On a serving robot, a plastic lid over the electronics sits between two uprights. Along each side the lid has an upright kerb, 6 mm high and 283 mm long, and 2 mm away from it stands the upright's smooth face. Spilt drinks run along the kerb towards the front and must not pass down through that gap.

Design the seal for one side. Datum: middle of the kerb's outer face. The lid is lifted off for service a few times a year and goes back between the uprights, so the seal must stay on the lid and slide along the upright. The gap may vary by half a millimetre. Each robot takes two, which makes 4,000 a year.

The seal fills a 2 mm gap that may open to 2.5 mm, and has to survive sliding. A 3 mm strip of foam is squeezed by a third in the nominal gap and still by 0.5 mm in the widest.

Closed-cell foam is needed, because an open-celled one would soak up the drink and pass it on to the electronics. The strip is soft enough to slide past the upright when the lid is lifted.

It covers the whole kerb, 283 by 6 mm, so no end is left open and nothing sticks out above to catch on the upright. The corners are rounded with 1 mm, since a sharp corner is where a bonded strip starts to peel. Adhesive on one face keeps it on the lid.

Die cutting from tape gives every strip the same length in one stroke. Being flat and symmetrical, it fits either side.

The part in OpenSCAD (millimetres):

```openscad
// Kerb gasket. The origin lies on the kerb's outer face at half its height, 29.5 mm behind the middle of its length; x points to the front, z to the upright.

$fn = 96;

// the first two add up to x of the lid's front edge; then x of the kerb's rear end, and the kerb's height
top_seam_x = 158;
top_lap = 14;
kerb_x = -112;
kerb_h = 6;
gasket_t = 3;
corner_r = 1;

lap_x = top_seam_x + top_lap;

// Rectangle with round corners.
module outline(u0, u1, v0, v1, r) {
    translate([u0 + r, v0 + r])
        offset(r = r)
            square([u1 - u0 - 2 * r, v1 - v0 - 2 * r]);
}

module foam_strip() {
    linear_extrude(height = gasket_t)
        outline(kerb_x, lap_x - 1, -kerb_h / 2, kerb_h / 2, corner_r);
}

foam_strip();
```
